- Covers the limit switch at the tail of a robot's telescopic boom and keeps rain and knocks off it.
- Datum: the flat cover plate that it closes against, on the boom's axis; rearward is positive.
- Switch: 70 mm in diameter and 30 mm long, on the axis. A 5 mm lead leaves its rear face and has to turn out sideways.
- Four M4 screws come through the plate from the front, on a 112 mm circle, at 72, 144, 216 and 288 degrees from the motor's side. They reach up to 8 mm past the plate.
- The lead passes out through a rubber grommet for a 9 mm hole and a wall of about 8 mm. It runs on to the motor, and leaves 50 degrees clockwise from the motor's side, seen from behind. There the hole faces 30 degrees below level, away from the rain.
- The tail swings close over the hull: stay within 130 mm diameter and 78 mm length.
- 40 a year.

This is a cup, and at 40 a year I turn it from 6061 bar. A spun or drawn cup would be lighter, but it has no rim thick enough for the screws and would need a tool.

The rim is 122 mm outside and 102 mm inside. The M4 threads run down the middle of its 10 mm wall, 10 mm deep, with 3 mm of metal on each side. Behind the first 22 mm the outside steps down to 118 mm, so the wall there is 8 mm, as the grommet wants. The end is 5 mm thick, with a 10 mm outer radius.

At 70 mm overall, 65 mm remain inside. The switch takes 30, and the other 35 let the lead bend without a kink. It leaves through a 9 mm hole, 54 mm from the plate. The threads are blind, so no screw hole opens into the cap. But the joint has no gasket, and water that follows a screw through the plate can creep in under the rim. Bed the rim on the plate with a thin, unbroken bead of sealing compound, laid on the 3 mm between the screw holes and the bore.

The part in build123d (millimetres):

```python
"""End cap. z, named UP here, runs rearward from the cover plate; x, named AFT, points to the motor's side."""

import math
from build123d import *

UP = (0, 0, 1)
DOWN = (0, 0, -1)
AFT = (1, 0, 0)
RIGHT = (0, 1, 0)
PITCH = {4: 0.7, 5: 0.8, 6: 1.0, 8: 1.25, 10: 1.5, 12: 1.75, 16: 2.0}  # ISO 261 coarse
END_CAP_L = 70
END_CAP_D = 122
GEAR_ROOM_R = 51
CAP_PCD = 112
GROMMET_D = 9


def at(x, y, z, way=UP):
    """A place whose z points along way."""
    return Location(Plane((x, y, z), x_dir=RIGHT if way[0] else AFT, z_dir=way))


def polar(r, angle):
    return r * math.cos(math.radians(angle)), r * math.sin(math.radians(angle))


def ring(pcd, count=4, start=45):
    return [polar(pcd / 2, start + 360 * k / count) for k in range(count)]


def outline(corners, plane=Plane.XY):
    """A sketch through corners (u, v) or (u, v, radius)."""
    points, ends, edges = [Vector(c[0], c[1]) for c in corners], [], []
    for k, (corner, p) in enumerate(zip(corners, points)):
        if len(corner) == 2:
            ends.append([p])
            continue
        a, b = (points[k - 1] - p).normalized(), (points[(k + 1) % len(points)] - p).normalized()
        half, r = math.acos(a.dot(b)) / 2, corner[2]
        ends.append([p + a * (r / math.tan(half)), p + (a + b).normalized() * (r / math.sin(half) - r), p + b * (r / math.tan(half))])
    for here, after in zip(ends, ends[1:] + ends[:1]):
        if len(here) == 3:
            edges.append(Edge.make_three_point_arc(*here))
        if (after[0] - here[-1]).length > 1e-6:
            edges.append(Edge.make_line(here[-1], after[0]))
    face = Face(Wire(edges))
    return plane * (face if face.normal_at().Z > 0 else -face)


def half_section(corners):
    """The sketch (radius, z) of a turned piece."""
    return outline(corners, Plane.XZ)


def drill(places, d, depth):
    """Flat holes, down from each place."""
    with Locations(*places):
        Cylinder(d / 2, depth, align=(Align.CENTER, Align.CENTER, Align.MAX), mode=Mode.SUBTRACT)


def tap(places, d, depth):
    """Blind tapped holes, drilled three pitches deeper."""
    core, floor = round(d - PITCH[d] + 0.01, 1) / 2, depth + 3 * PITCH[d]
    hole = Solid.revolve(half_section([(0, 0), (d / 2, 0), (d / 2, -depth), (core, -depth), (core, -floor), (0, -floor - 0.6 * core)]), 360, Axis.Z)
    add([place * hole for place in places], mode=Mode.SUBTRACT)


CAP_SCREWS = ring(CAP_PCD, 5, 0)[1:]  # none on the motor's side
CAP_OUTLET = Rot(0, 0, -50) * at(END_CAP_D / 2 - 2, 0, 54, AFT)

r, top = END_CAP_D / 2, END_CAP_L
with BuildPart() as cap:
    revolve(half_section([(GEAR_ROOM_R, 0), (r, 0), (r, 22), (r - 2, 24), (r - 2, top, 10), (0, top), (0, top - 5), (GEAR_ROOM_R, top - 5, 3)]), Axis.Z)
    drill([CAP_OUTLET], GROMMET_D, 12)
    tap([at(x, y, 0, DOWN) for x, y in CAP_SCREWS], 4, 10)

result = cap.part
```
